Main frame of a pocket quadcopter; 200,000 a year. Datum: floor, centre plane, nose toward -y; mm.

- Belly below, meeting at z 13.5; screws (±12, -33.5), (±21.6, 56.7).
- Canopy above, edge z 38.5, at the nose 34.5; screws (±25.2, -37.5), (±10, 53).
- Front arms fold about (±25, -17.5): 11 barrels from z 31.3, 7.5 trunnions 2.3 long below; they open 125° and stop here, shut and open. Lift 0.45 N, 75 out; each also carries a landing leg, 78 out. The craft weighs 104 g.
- Their springs, 22 x 6.9 x 1.1, back faces x ±16.9.
- Rear trunnions, 7.5 x 3, rise from z 13.4 at (±25, 46.5).
- Battery, 33.4 wide, z 18.5 to 30, slides in from the tail to y -1.5, onto a plug 9 wide; its latch, 6 wide, catches at y 58.7, up to z 30.8.
- Flight board 30 x 42, holes (±12.3, -2.3) and (±12.3, 34.3), underside z 35.
- Nose pegs, 2 across: (±10, -54), (±23.2, -49.6). Lamp boards, 8 square and 0.8 thick, upright: x ±20.5, back faces y -44.2.
- Camera back, 6.3 from its axis (y -55, z 15.5), stops here level and looking down.
- Leads and air must pass.

Everything meets this piece, so its layout comes from one level: a 1 mm deck at z 30.2. The battery bay hangs below it and the board's room stands above. Both open away from the deck, so two mould halves form the piece without slides, on a stepped parting. For the same reason the slanting side of each ear over the rear hinges has a groove, 1.3 mm wide at its foot and 0.15 mm deep, that runs up to the ear's top with the wall's draft: a dimple there, closed above, would be an undercut of about 0.15 mm to the upper half. ABS moulds the long thin walls accurately and takes tapping screws.

The bay is 34.4 mm wide at its lower edge, loose round the battery. Near the plug, ramped lands close the play to about 0.15 mm a side at the battery's upper edge, so the pack is centred before the blades enter.

Each front hinge sits in a 9.8 mm boss with a 7.62 mm hole, 0.12 mm over the trunnion. Lift loads it with only 0.45 × 75 = 34 N mm. A hard landing loads it more: the whole 104 g on one leg, at an assumed 5 g, gives 5.1 × 78 = 400 N mm. The canopy holds the arm's upper trunnion about 11 mm higher, so some 36 N presses on 7.5 × 1.6 mm of the hole, or 3 N/mm², which ABS bears easily. Slanting walls behind the nose stop the opened arms. Two pads 20 mm apart carry each spring's ends and leave its middle free to bend.

Two 0.9 mm ribs stop the camera: their front edges when it is level, their undersides when it looks down. Openings in the deck pass leads and air, and one holds the battery's latch.

The part in FreeCAD (millimetres):

```python
"""Chassis."""

import math
import FreeCAD as App
import Part
from FreeCAD import Vector

WALL, STOUT_WALL = 0.9, 1.0  # the second where a wall is loaded or hard to fill
DRAFT = 0.75  # degrees
PLAY = 0.1  # between mouldings that move, a side
LEAD_IN = 0.3
SCREW_D = 1.4
LONG_SCREW = 5
PILOT_D, CLEAR_D, COUNTERBORE_D = 1.12, 1.6, 3.2
BOSS_D, WELL_D, SPIGOT = 3.2, 5.4, 0.8
SEAM_Z = 13.5  # belly meets chassis
DECK_Z, DECK_TOP = 30.2, 31.2
NOSE_Z = 34.5
EAVES_Z = 38.5  # the canopy's edge over the arms
NOTCH_REACH = 14.3  # along the opened arm, from the front hinge to where the canopy's edge steps down toward the nose
FLANGE_Z = 37.4
BODY_X, BAY_X = 18.4, 17.2  # half widths of the lower body and the battery bay
CHIN_Y, WAIST_Y, HIP_Y, TAIL_Y = -39, -7.3, 38, 60.5
CANOPY_PLAN = [(0, -67.4, 0, 1.5), (18.6, -58.9, 0, 1.5), (24.5, -54.9, 0, 1.5), (27.4, -51.5, 0, 1.5), (30.7, -41, 25, 1.5), (30.7, -10, 0, 6),
               (22.9, -2, 0, 12), (22.3, 16, 40, 12), (18.2, HIP_Y, 0, 12), (18.2, TAIL_Y, 5, 12)]
NOSE_SCREW, TAIL_SCREW = (25.2, -37.5), (10, 53)
BUMPER_Z = 28.6
BUMPER_END = -42.6
BUMPER_MOUTH = [(0, -63.2), (17.5, -56.9), (24.3, -54.7), (27.4, -51.4), (30.4, BUMPER_END)]
BUMPER_PEG, LENS_PEG, PEG_D, GLUE_GAP = (10, -54), (23.2, -49.6), 2, 0.1
LAMP_AT, LAMP_BOARD = (20.5, -44.2), 8
BEAM_Y = 4.7
BARREL_R = 5.5
BARREL_H = 7
HINGE_D = 7.62
HINGE_BOSS_D = 9.8
LEAF_X = 16.9
LEAF_T = 1.1
LEAF_SPAN = 20
LEAF_END = 1


class FRONT:
    hinge = (25, -17.5)
    opens = 125
    level = 28
    pivot = (74.5, -6)
    root = 3.3
    inner = (46, 20)
    trunnions = (2.3, 5)


class REAR:
    hinge = (25, 46.5)


TILT_Y = -55
TILT_Z = 15.5
CAMERA_BACK = 6.3
TILT_STOP_X = 8.1
CHIN_SCREW, HIP_SCREW = (12, -33.5), (21.6, 56.7)
CHIN_GAP, CHIN_GAP_Z = 13.6, BUMPER_Z  # behind the camera: its ribbon and the cooling air enter here
EAR = [(BAY_X, HIP_Y), (21, HIP_Y), (30.2, 43.2, 2), (30.2, 49, 2), (26.8, 53), (24.6, TAIL_Y, 1.5), (BAY_X, TAIL_Y)]
EAR_TOP = 21
EAR_GROOVE, EAR_GROOVE_W, EAR_GROOVE_DEPTH = (0.65, 16.75), 1.3, 0.15  # how far along the ear's slanting side, and the height of its foot
DECK_VENTS = [(-27.5, 19, 18), (-24.5, 30, 11), (19.5, 32, 24), (42.5, 32, 12), (33, 18, 16), (8, 18, 16), (8, 32, 14), (48, 13, 9), (-12.6, 10, 8),
              (-59, 13, 12)]  # y, width, length
LAMP_VENTS, WIRE_WINDOW = [(4.2, -45.3, 6.4), (11.6, -45.3, 5.6)], (10.6, -12.6)  # x, y, width
GUIDE_Y, GUIDE_PLAY = (0, 5, 9), 0.15  # lands in the bay, with a ramp, that centre the battery before its plug enters
BOARD_T = 0.8
FLIGHT_Y = 16
FLIGHT_Z = 35
FLIGHT_HOLE = (12.3, 18.3)
PACK_Y = -1.5
PACK_X = 16.7
LATCH_BARB_Y = 60.2
POWER_W = 9
POWER_PLUG_L = 4


def turns(corners, z):
    """The start, middle and end of the arc at each corner, all three at the corner itself where it is sharp."""
    arcs = []
    for before, corner, after in zip([corners[-1], *corners], corners, [*corners[1:], corners[0]]):
        p, radius = Vector(corner[0], corner[1], z), corner[2] if len(corner) > 2 else 0
        if not radius:
            arcs.append((p, p, p))
            continue
        u = (Vector(before[0], before[1], z) - p).normalize()
        v = (Vector(after[0], after[1], z) - p).normalize()
        half = u.getAngle(v) / 2
        reach = radius / math.tan(half)
        middle = p + (u + v).normalize() * (radius / math.sin(half) - radius)
        arcs.append((p + u * reach, middle, p + v * reach))
    return arcs


def outline(corners, z=0):
    """A face from its corners, (x, y) or (x, y, radius), anticlockwise."""
    arcs, edges = turns(corners, z), []
    for (start, middle, end), (following, _, _) in zip(arcs, [*arcs[1:], arcs[0]]):
        if (end - start).Length > 1e-6:
            edges.append(Part.Arc(start, middle, end).toShape())
        edges.append(Part.makeLine(end, following))
    return Part.Face(Part.Wire(edges))


def tangent(a, b):
    """The straight run of a belt from circle a to circle b, each (x, y, radius); a negative radius lies outside the belt."""
    span = Vector(b[0], b[1], 0) - Vector(a[0], a[1], 0)
    angle = math.atan2(span.y, span.x) - math.asin((b[2] - a[2]) / span.Length)
    left = Vector(-math.sin(angle), math.cos(angle), 0)
    return Vector(a[0], a[1], 0) - left * a[2], Vector(b[0], b[1], 0) - left * b[2]


def whole(half):
    """The corners of a symmetric outline from those of its +x half."""
    return [*half, *[(-c[0], *c[1:]) for c in reversed(half) if c[0]]]


def inset(corners, by):
    """The corners of an outline whose sides are moved in."""
    points, moved = [Vector(c[0], c[1], 0) for c in corners], []
    for k, p in enumerate(points):
        u, v = (p - points[k - 1]).normalize(), (points[(k + 1) % len(points)] - p).normalize()
        turn = u.cross(v).z
        q = p + (v - u) * (by / turn)
        radius = corners[k][2] if len(corners[k]) > 2 else 0
        moved.append((q.x, q.y, radius and max(radius - math.copysign(1, turn) * by, 0.3)))
    return moved


def block(x0, x1, y0, y1, radius=0):
    return [(x0, y0, radius), (x1, y0, radius), (x1, y1, radius), (x0, y1, radius)]


def straight(corners, z0, z1):
    return outline(corners, z0).extrude(Vector(0, 0, z1 - z0))


def drafted(corners, z0, z1, widest=None, angle=DRAFT):
    """The outline drawn from z0 to z1, its sides leaning in away from the level where it has its true size.

    Only its convex corners may be round.
    """
    widest = z0 if widest is None else widest
    lower, upper = [inset(corners, abs(z - widest) * math.tan(math.radians(angle))) for z in (z0, z1)]
    faces = [outline(lower, z0), outline(upper, z1)]
    low, high = turns(lower, z0), turns(upper, z1)
    for k, (start, middle, end) in enumerate(low):
        a, b = low[k - 1][2], high[k - 1][2]
        faces.append(Part.Face(Part.makePolygon([a, start, high[k][0], b, a])))
        if (end - start).Length > 1e-6:
            centre = Part.Arc(start, middle, end).toShape().Curve.Center
            sweep = math.degrees((start - centre).getAngle(end - centre))
            faces.append(Part.makeLine(start, high[k][0]).revolve(centre, Vector(0, 0, 1), sweep))
    return Part.makeSolid(Part.Shell(faces))


def ruled(*levels):
    """A faceted solid through (corners, z) levels."""
    return Part.makeLoft([outline(corners, z).OuterWire for corners, z in levels], True, True)


def turned(at, profile):
    """A round solid standing at (x, y), from its (diameter, z) steps."""
    x, y = at
    steps = [(0, profile[0][1]), *profile, (0, profile[-1][1]), (0, profile[0][1])]
    section = Part.Face(Part.makePolygon([Vector(x + d / 2, y, z) for d, z in steps]))
    return section.revolve(Vector(x, y, 0), Vector(0, 0, 1), 360)


def post(at, d, tip, root):
    """A drafted post or core pin, d across at its tip."""
    return turned(at, [(d, tip), (d + 2 * abs(root - tip) * math.tan(math.radians(DRAFT)), root)])


def seat(at, d, mouth, floor):
    """A plain hole with a lead-in at its mouth."""
    return turned(at, [(d + 2 * LEAD_IN, mouth), (d, mouth + math.copysign(LEAD_IN, floor - mouth)), (d, floor)])


def socket(at, d, mouth, floor):
    """A drafted hole, d across at its floor, with a lead-in at its mouth."""
    wide = d + 2 * abs(floor - mouth) * math.tan(math.radians(DRAFT))
    return turned(at, [(wide + 2 * LEAD_IN, mouth), (wide, mouth + math.copysign(LEAD_IN, floor - mouth)), (d, floor)])


def hinge_socket(at, mouth, floor):
    return socket(at, HINGE_D - 2 * (floor - mouth) * math.tan(math.radians(DRAFT)), mouth, floor)


def pilot(at, mouth, floor):
    return turned(at, [(SCREW_D, mouth), (PILOT_D + PLAY / 2, mouth + math.copysign(LEAD_IN, floor - mouth)), (PILOT_D - PLAY / 2, floor)])


def well(at, floor, level):
    """The tube that rises from a floor to take a boss at that level."""
    return post(at, WELL_D, level + SPIGOT, floor)


def well_bore(at, floor, level):
    """Its inside: room for the screw's head, the screw's hole, and the socket that locates the boss."""
    head, mouth = level - WALL, COUNTERBORE_D + 2 * (level - floor) * math.tan(math.radians(DRAFT))
    return turned(at, [(mouth, floor - 0.01), (COUNTERBORE_D, head), (CLEAR_D, head), (CLEAR_D, level), (BOSS_D + PLAY, level),
                       (BOSS_D + 3 * PLAY, level + SPIGOT + 0.01)])


def pair(*shapes):
    return [*shapes, *[s.mirror(Vector(0, 0, 0), Vector(1, 0, 0)) for s in shapes]]


def arm_point(x, y, opened=0):
    """A point of the left front arm (y outward) in the body's frame, with the arm opened by so many degrees."""
    turn = App.Rotation(Vector(0, 0, 1), -90 - opened)
    return Vector(FRONT.hinge[0], FRONT.hinge[1], 0) + turn.multVec(Vector(x - FRONT.pivot[0], y - FRONT.pivot[1], 0))


def open_stop(along, clear=0.02):
    """A point of the face on which the opened left arm's outer flank stops, so far along from the hinge."""
    p = arm_point(FRONT.pivot[0] - along, BEAM_Y + clear, FRONT.opens)
    return p.x, p.y


def shut_stop(y):
    """The point at y of the face on which the folded left arm's inner flank stops."""
    inner_x, inner_r = FRONT.inner
    flank = tangent((inner_x, -BEAM_Y - inner_r, -inner_r), (*FRONT.pivot, BARREL_R))
    a, b = [arm_point(p.x, p.y) for p in flank]
    return a.x + (b.x - a.x) * (y - a.y) / (b.y - a.y) - 0.02, y


def leaf_pocket(outer_x):
    """The two pads that carry the ends of a detent's leaf, and the room that the leaf takes."""
    y, foot, reach = FRONT.hinge[1], FRONT.level + FRONT.root - PLAY, LEAF_SPAN / 2 + LEAF_END
    top = foot + BARREL_H + PLAY
    pads = [block(LEAF_X - STOUT_WALL, outer_x, *sorted((y + s * LEAF_SPAN / 2, y + s * (reach + PLAY + WALL)))) for s in (-1, 1)]
    room = drafted(block(LEAF_X, LEAF_X + LEAF_T + 2 * PLAY, y - reach - PLAY, y + reach + PLAY), foot, top + 1, foot, -0.5)
    return [drafted(pad, foot, top, top, -0.5) for pad in pads], room


def plug_window():
    """In the deck; it locates the battery's plug, which hangs from the flight board."""
    side, back = POWER_W / 2 + PLAY / 2, PACK_Y - PLAY / 2
    plan = whole([(side, PACK_Y - POWER_PLUG_L - 1.5 * PLAY), (side, back), (side - 1, back), (side - 1, back + 5)])  # narrower for its blades
    return ruled((plan, DECK_Z), (plan, DECK_TOP - LEAD_IN), (inset(plan, -LEAD_IN), DECK_TOP))


def ear_groove():
    """It runs out at the ear's top, and its floor leans as the ear's side does, so that the upper mould half draws clear."""
    a, b, foot = Vector(EAR[1][0], EAR[1][1], 0), Vector(EAR[2][0], EAR[2][1], 0), EAR_GROOVE[1]
    floor = EAR_GROOVE_DEPTH + (foot - SEAM_Z) * math.tan(math.radians(DRAFT))  # from the side's line at the seam
    groove = drafted(block(-EAR_GROOVE_W / 2, EAR_GROOVE_W / 2, -1, floor), foot, EAR_TOP + 1, foot, -DRAFT)
    heading = math.degrees(math.atan2(b.y - a.y, b.x - a.x))
    groove.Placement = App.Placement(a + (b - a) * EAR_GROOVE[0], App.Rotation(Vector(0, 0, 1), heading))
    return groove


def before_hip(shape):
    return shape.common(Part.makeBox(100, 100, 100, Vector(-50, HIP_Y - 100, 0)))


def behind_hip(shape):
    return shape.common(Part.makeBox(100, 100, 100, Vector(-50, HIP_Y, 0)))


rear_x, rear_y = REAR.hinge
side_x = CANOPY_PLAN[4][0]
nose = [c[:2] for c in inset(whole(BUMPER_MOUTH), WALL + 2 * PLAY)[:len(BUMPER_MOUTH)]]  # the deck's edge inside the bumper
corner, heel = open_stop(NOTCH_REACH), open_stop(-1)
fender = [(BUMPER_MOUTH[-1][0], BUMPER_END + PLAY), (side_x, -37), corner]
pads, leaf_room = leaf_pocket(LEAF_X + LEAF_T + 2 * PLAY + WALL)

# the tub: it parts at the flange in the middle, and at its lower edge behind
chassis = before_hip(drafted(block(-BODY_X, BODY_X, CHIN_Y, TAIL_Y, 2), SEAM_Z, DECK_TOP, FLANGE_Z))
chassis = chassis.fuse([
    before_hip(drafted(block(-BODY_X, BODY_X, WAIST_Y, TAIL_Y), DECK_TOP, FLANGE_Z, FLANGE_Z)),
    behind_hip(drafted(block(-BODY_X, BODY_X, 0, TAIL_Y), SEAM_Z, DECK_TOP)),
    behind_hip(drafted(block(-BODY_X, BODY_X, 0, TAIL_Y, CANOPY_PLAN[-1][2]), DECK_TOP, EAVES_Z, SEAM_Z)),
    straight(whole([shut_stop(WAIST_Y), shut_stop(-3), *[c[:3] for c in CANOPY_PLAN[6:9]]]), FLANGE_Z, EAVES_Z),
    straight(whole([*nose[:-1], (nose[-1][0], BUMPER_END + PLAY), *fender, (side_x, -16, 6), (27.5, -11, 6), (BODY_X, WAIST_Y)]),
             DECK_Z, DECK_TOP)])

# ears over the rear hinges
ear_room = drafted(inset([(BODY_X - WALL, HIP_Y), *EAR[1:-1], (BODY_X - WALL, TAIL_Y)], WALL + PLAY), SEAM_Z, EAR_TOP - WALL)
ear_room = ear_room.cut([post(REAR.hinge, HINGE_D + 2 * WALL + PLAY, SEAM_Z, EAR_TOP),
                         drafted(block(rear_x, 32, HIP_Y, rear_y + 5.5), SEAM_Z, EAR_TOP, EAR_TOP)])
chassis = chassis.fuse(pair(drafted(EAR, SEAM_Z, EAR_TOP).cut(ear_room).cut(ear_groove())))

# battery bay below the deck, board room above it
chassis = chassis.cut(drafted(block(-BAY_X, BAY_X, CHIN_Y + WALL + 0.3, TAIL_Y + 5, 1), SEAM_Z, DECK_Z, SEAM_Z, 0.5))
chassis = chassis.cut(drafted(block(0.2 - BAY_X, BAY_X - 0.2, -14, TAIL_Y - STOUT_WALL - 0.4, 3.6), DECK_TOP, EAVES_Z, EAVES_Z))
chassis = chassis.cut(drafted(block(STOUT_WALL - BODY_X, BODY_X - STOUT_WALL, HIP_Y + 1.5, TAIL_Y - 2), SEAM_Z, DECK_Z))
chassis = chassis.cut(drafted(block(STOUT_WALL - BODY_X, BODY_X - STOUT_WALL, WAIST_Y + 1.5, HIP_Y - 1.5), DECK_TOP, EAVES_Z, EAVES_Z))
guide = [(BODY_X - 0.6, GUIDE_Y[0]), (BODY_X - 0.6, GUIDE_Y[2]), (BAY_X - 0.2, GUIDE_Y[2]), *[(PACK_X + GUIDE_PLAY, y) for y in GUIDE_Y[1::-1]]]
chassis = chassis.fuse(pair(drafted(guide, SEAM_Z, DECK_Z, DECK_Z, 0.5)))

# walls behind the bumper, whose slanting faces stop the opened front arms
wall = [*fender, heel]
chassis = chassis.fuse(pair(drafted([*wall, *[c[:2] for c in inset([*wall, (10, BUMPER_END + PLAY)], WALL + PLAY)[3:0:-1]],
                                     (wall[0][0] - WALL - PLAY, wall[0][1])], DECK_TOP, NOSE_Z)))
chassis = chassis.fuse(pair(drafted([open_stop(12.5, 1.2), open_stop(12.5), heel, open_stop(-1, 1.2)], DECK_TOP, EAVES_Z - PLAY)))
chassis = chassis.fuse(pair(*pads))
chassis = chassis.cut(pair(leaf_room))

# hinge sockets, and ways for leads, ribbon and air
boss_foot = FRONT.level + FRONT.root - FRONT.trunnions[0]
chassis = chassis.fuse(pair(post(FRONT.hinge, HINGE_BOSS_D, boss_foot, DECK_Z)))
chassis = chassis.cut(pair(seat(FRONT.hinge, HINGE_D, DECK_TOP, boss_foot), hinge_socket(REAR.hinge, SEAM_Z, EAR_TOP - WALL)))
chassis = chassis.cut(pair(drafted(block(BAY_X - 1, rear_x, rear_y - 1.3, rear_y + 1.3), SEAM_Z, EAR_TOP - WALL - 0.5)))
chassis = chassis.cut([drafted(block(-CHIN_GAP / 2, CHIN_GAP / 2, CHIN_Y - 1, CHIN_Y + 2), SEAM_Z, CHIN_GAP_Z, CHIN_GAP_Z, -DRAFT),
                       plug_window()])
openings = [(s * WIRE_WINDOW[0], WIRE_WINDOW[1], 8, 8, 1.5) for s in (-1, 1)]  # x, y, width, length, radius
openings += [(0, y, width, length, 3) for y, width, length in DECK_VENTS]
openings += [(s * x, y, width, 10.4, 2) for x, y, width in LAMP_VENTS for s in (-1, 1)]
openings.append((0, PACK_Y + LATCH_BARB_Y - 1.9, 7, 4, 0))  # the battery's latch catches here
for x, y, width, length, radius in openings:
    chassis = chassis.cut(straight(block(x - width / 2, x + width / 2, y - length / 2, y + length / 2, radius), DECK_Z, DECK_TOP))

# screws for canopy, belly and flight board
board = [(FLIGHT_HOLE[0], FLIGHT_Y + s * FLIGHT_HOLE[1]) for s in (-1, 1)]
chassis = chassis.fuse(pair(well(NOSE_SCREW, DECK_TOP, NOSE_Z - SPIGOT), well(TAIL_SCREW, DECK_TOP, EAVES_Z),
                            post(CHIN_SCREW, BOSS_D, SEAM_Z, DECK_Z),
                            post(HIP_SCREW, BOSS_D, SEAM_Z - SPIGOT, EAR_TOP - WALL / 2),
                            *[post(at, BOSS_D, FLIGHT_Z, DECK_TOP) for at in board]))
chassis = chassis.cut(pair(well_bore(NOSE_SCREW, DECK_Z, NOSE_Z - SPIGOT), well_bore(TAIL_SCREW, DECK_Z, EAVES_Z),
                           pilot(CHIN_SCREW, SEAM_Z, SEAM_Z + LONG_SCREW),
                           pilot(HIP_SCREW, SEAM_Z - SPIGOT, SEAM_Z - SPIGOT + LONG_SCREW),
                           *[pilot(at, FLIGHT_Z, DECK_TOP) for at in board]))

# sockets for the pegs of bumper and lenses, slots for the lamp boards
chassis = chassis.fuse(pair(post(BUMPER_PEG, PEG_D + 2 * WALL, DECK_TOP + 2, DECK_TOP),
                            post(LENS_PEG, PEG_D + 2 * WALL, DECK_TOP + 2.8, DECK_TOP)))
chassis = chassis.cut(pair(seat(BUMPER_PEG, PEG_D + GLUE_GAP, DECK_Z, DECK_TOP + 2),
                           seat(LENS_PEG, PEG_D + GLUE_GAP, DECK_TOP + 2.8, DECK_TOP)))
lamp_x, lamp_y = LAMP_AT[0], LAMP_AT[1] - BOARD_T / 2
holder, slot, gap = [straight(block(lamp_x - w / 2, lamp_x + w / 2, lamp_y - h / 2, lamp_y + h / 2), DECK_TOP, DECK_TOP + 2.8)
                     for w, h in [(LAMP_BOARD + 2 * WALL + PLAY, BOARD_T + 2 * WALL),
                                  (LAMP_BOARD + PLAY, BOARD_T + PLAY),
                                  (LAMP_BOARD - 1.6, 2 * BOARD_T + 2 * WALL)]]
chassis = chassis.fuse(pair(holder.cut(slot).cut(gap)))

# two ribs stop the camera's back: level with their front edges, looking down with their undersides
rib = block(TILT_STOP_X - WALL / 2, TILT_STOP_X + WALL / 2, TILT_Y + CAMERA_BACK + 0.02, CHIN_Y + 0.5)
rib = drafted(rib, TILT_Z + CAMERA_BACK, DECK_Z, TILT_Z + CAMERA_BACK, -0.5)
chassis = chassis.fuse(pair(rib.cut(straight(block(0, 20, -70, TILT_Y + CAMERA_BACK), 0, DECK_Z))))

result = chassis.removeSplitter()
Part.show(result)
```
